In several joints of a robot arm, a ground 45 mm pin sits in the ear of a fork. Something must hold it there, so that it neither wanders out nor turns with the bearings.

Interfaces, from the pin's axis and the ear's outer face:
- the pin's end is flush with that face and has an M10 thread in its centre;
- the ear has eight M6 threads on an 82 mm circle, 14 mm deep, the first at 22.5°;
- the machined face is at least 108 mm across.

Sideways acceleration of the arm loads the pin along its axis with about 1.5 kN, in both directions. The joint is greased from inside and stands in dusty air. The part should come off with hand tools. 2000 are needed a year.

A plain disc over the ear's mouth holds the pin both ways: it blocks the pin outward, and a screw into the pin's end stops it going inward. That M10 also clamps the pin to the disc, so it cannot creep round.

The disc is 102 across, which covers the heads on the 82 circle and stays inside the 108 face. At 9 mm thick it has room for the M10's countersink, 22.4 mm wide, so the middle stays flat. The eight outer holes are plain 6.6 mm, and ordinary socket heads stand on the face where a key reaches them.

Loads are small: 1.5 kN is about 190 N for each M6, and 26 MPa in the M10. C45 bar is turned, drilled in a jig and blackened.

The part in build123d (millimetres):

```python
"""Small end plate."""

import math
from collections import namedtuple
from build123d import *

PITCH = {3: 0.5, 4: 0.7, 5: 0.8, 6: 1, 8: 1.25, 10: 1.5, 12: 1.75, 20: 2.5}
CLEARANCE = {3: 3.2, 4: 4.5, 5: 5.5, 6: 6.6, 8: 9, 10: 11, 12: 13.5, 20: 22}
COUNTERSINK = 2.24  # ISO 10642 head, in diameters
LEAD_IN = 1
EDGE_BREAK = 0.5
Holes = namedtuple("Holes", "at points d depth size tapped blind sink cone reamed", defaults=(0, False, False, None, False, False))
Round = namedtuple("Round", "start outside inside nose taper", defaults=((), EDGE_BREAK, 45))  # steps: (diameter, up to z); nose, taper: the chamfer at the end and its angle


def clear(at, points, size, depth, sink=None, cone=False):
    return Holes(at, points, CLEARANCE[size], depth, size, sink=sink, cone=cone)


def polar(radius, angle):
    return Vector(radius * math.cos(math.radians(angle)), radius * math.sin(math.radians(angle)))


def slope(angle):
    return math.tan(math.radians(angle))


def circle(diameter, count, first=0.0):
    return [tuple(polar(diameter / 2, first + 360 * k / count))[:2] for k in range(count)]


CENTRE = [(0, 0)]


def above(z, x=0.0, y=0.0):
    return Pos(x, y, z)


Pivot = namedtuple("Pivot", "name bore outside width shoulder collar seal seal_width cap cap_height bolts screw end_screw")
SMALL = Pivot("Small", 35, 62, 18, 41, 45, 55, 7, 88, 7, circle(75, 4, 45), 5, 10)  # 32007 tapered roller bearings
SMALL_END_PLATE = Round(0, [(102, 9)])
SMALL_PLATE_BOLTS = circle(82, 8, 22.5)
SMALL_PLATE_HOLES = clear(above(9), SMALL_PLATE_BOLTS, 6, 9)


def end_of(shape):
    return shape.outside[-1][1]


def centre_hole(shape, pivot):
    return clear(above(end_of(shape)), CENTRE, pivot.end_screw, end_of(shape), cone=True)


def rounded_path(points):
    """A closed polygon whose corners (x, y) or (x, y, radius) become (start, middle or None, end)."""
    path = []
    for before, here, after in zip(points[-1:] + points[:-1], points, points[1:] + points[:1]):
        corner = Vector(*here[:2])
        if len(here) < 3:
            path.append((corner, None, corner))
            continue
        back, on = (Vector(*before[:2]) - corner).normalized(), (Vector(*after[:2]) - corner).normalized()
        half = math.acos(back.dot(on)) / 2
        run = here[2] / math.tan(half)
        path.append((corner + back * run, corner + (back + on).normalized() * (here[2] / math.sin(half) - here[2]), corner + on * run))
    return path


def face_of(path):
    edges = []
    for (start, middle, end), following in zip(path, path[1:] + path[:1]):
        if middle is not None:
            edges.append(Edge.make_three_point_arc(start, middle, end))
        edges.append(Edge.make_line(end, following[0]))
    face = Face(Wire(edges))
    return face if face.normal_at().Z > 0 else -face


def outline(points):
    return face_of(rounded_path(points))


def spun(points):
    """A body of revolution about z from its half section (r, z)."""
    return Solid.revolve(Plane.XZ * outline(points), 360, Axis.Z)


def half_section(shape):
    """Outer and inner contour (r, z) of a turned piece, from its start to its end, with the edges broken."""
    contours = []
    for steps, way in ((shape.outside, 1), (shape.inside or [(0, end_of(shape))], -1)):
        contour, z0 = [], shape.start
        for k, (d, z1) in enumerate(steps):
            first, last = (d > 0 and (not 0 <= n < len(steps) or way * (d - steps[n][0]) > 0) for n in (k - 1, k + 1))
            contour += [(d / 2 - way * EDGE_BREAK, z0), (d / 2, z0 + EDGE_BREAK)] if first else [(d / 2, z0)]
            edge, angle = (shape.nose, shape.taper) if way > 0 and k == len(steps) - 1 else (EDGE_BREAK, 45)
            contour += [(d / 2, z1 - edge / slope(angle)), (d / 2 - way * edge, z1)] if last else [(d / 2, z1)]
            z0 = z1
        contours.append(contour)
    return contours


def section_of(shape):
    outer, inner = half_section(shape)
    return Plane.XZ * outline(outer + inner[::-1])


def drilled(*patterns):
    """What the drills take out for hole patterns."""
    tools = []
    for holes in patterns:
        radius, mouth = holes.d / 2, []
        if holes.sink:
            mouth = [(holes.sink[0] / 2, 0), (holes.sink[0] / 2, -holes.sink[1]), (radius, -holes.sink[1])]
        if holes.cone:
            mouth = [(COUNTERSINK * holes.size / 2, 0), (radius, radius - COUNTERSINK * holes.size / 2)]
        if holes.reamed:
            mouth = [(radius + LEAD_IN, 0), (radius, -LEAD_IN)]
        foot = [(0, -holes.depth - 0.3 * holes.d * holes.blind)]
        if holes.tapped and holes.blind:
            core, end = tap_drill(holes.size) / 2, -holes.depth - 3 * PITCH[holes.size]
            foot = [(core, -holes.depth), (core, end), (0, end)]
        tool = spun([(0, 0), *(mouth or [(radius, 0)]), (radius, -holes.depth), *foot])
        tools += [holes.at * Pos(x, y) * tool for x, y in holes.points]
    return tools


def tap_drill(size):
    return math.ceil(round((size - PITCH[size]) * 10, 3)) / 10


def turned(shape, *patterns):
    with BuildPart() as piece:
        revolve(section_of(shape), Axis.Z)
        if patterns:
            add(drilled(*patterns), mode=Mode.SUBTRACT)
    return piece.part


result = turned(SMALL_END_PLATE, centre_hole(SMALL_END_PLATE, SMALL), SMALL_PLATE_HOLES)
```
